Please design the short shaft that carries the height cam and its belt pulley in the head of a bench-top wire bonder. Two ball bearings of 6 x 13 x 5 mm hold it, with inner rings 8.2 mm across; measured from the first bearing's outer face, the second lies at 18.5 to 23.5 mm, a spacer at 23.5 to 25.5 mm, the cam at 25.5 to 32.5 mm and the pulley at 32.5 to 44.5 mm, with an M3 set screw at 35.3 mm, while in front of the first bearing the housing has a 2.5 mm lip with a 10 mm hole, through which the shaft is fitted after the bearings. It turns 130° to and fro with up to 0.3 N·m, the cam's roller presses with up to 170 N at 29 mm, and 300 shafts are needed each year for clean, dry rooms.

The bearings are already in their housing when the shaft goes in, and pressing it through them would load their balls. I make it 5.98 mm thick, so that it slips in and is held by retaining compound.

A collar of 7.8 x 2 mm stops it at the first bearing. It fits inside the lip's 10 mm hole and touches only the 8.2 mm inner ring. Behind it a groove, 5.5 mm across and 1.1 mm wide, gives the grinding wheel a run-out and lets the ring seat flat.

The roller's load overhangs the second bearing's middle by 8 mm. Its bending stress is 170 N x 8 mm/21 mm³ = 65 MPa, which free-cutting 303 stainless steel bears easily. The shaft is turned, and its journal ground.

A 5 mm long flat under the set screw keeps the pulley in place and the screw's burr below the round, so the pulley still comes off. The shaft ends 1.5 mm beyond the pulley, with a centre hole for the tailstock.

The model, in build123d:

```python
"""Cam shaft."""

from build123d import *

ADD = Mode.ADD
CUT = Mode.SUBTRACT
HERE = [Location()]


def raised(seats, by):
    return [s * Pos(0, 0, by) for s in seats]


def within(frames, seats):
    return [f * s for f in frames for s in seats]


SHAFT_D = 6
BEARING_D = 13
BEARING_LIP, LIP_T, SLIDING_SEAT, PRELOAD_L = 10, 2, BEARING_D + 0.01, 1
CAM_BOSS_Y = 10
PULLEY_Y = 45
SET_Z = 2.8
SHAFT_FLAT = 2.5
LIP, LIP_T = 4, 2.5


def block(xs, ys, zs, mode=ADD, at=HERE):
    with Locations(*within(at, [Pos(sum(xs) / 2, sum(ys) / 2, sum(zs) / 2)])):
        Box(*(abs(b - a) for a, b in (xs, ys, zs)), mode=mode)


def cones(seats, d0, d1, z0, z1, mode=ADD):
    with Locations(*raised(seats, (z0 + z1) / 2)):
        Cone(d0 / 2, d1 / 2, z1 - z0, mode=mode)


def outline(*corners):
    """A closed sketch through (u, v) or (u, v, corner radius)."""
    with BuildSketch(mode=Mode.PRIVATE) as sketch:
        Polygon(*[c[:2] for c in corners], align=None)
        for c in corners:
            if len(c) > 2 and c[2] > 0:
                fillet(sketch.vertices().sort_by_distance((*c[:2], 0))[0], c[2])
    return sketch.sketch


def turned(*profile, mode=ADD):
    revolve(Plane.XZ * outline(*profile), Axis.Z, mode=mode)


def shaft_flat(z):
    block((-4, 4), (-4, -SHAFT_FLAT), (z - 2.5, z + 2.5), CUT)


stock = 0

r, end = SHAFT_D / 2 + stock - 0.01, 46  # it slips through its bearings, with retaining compound
with BuildPart() as shaft:
    turned((0, -2), (3.9, -2), (3.9, 0), (2.75, 0), (2.75, 1.1), (r, 1.1), (r, end - 0.4 - stock), (2.6, end), (0, end))
    cones(HERE, 0, 2.3, end - 2, end, CUT)
    shaft_flat(PULLEY_Y + SET_Z - CAM_BOSS_Y - LIP_T)

result = shaft.part
```
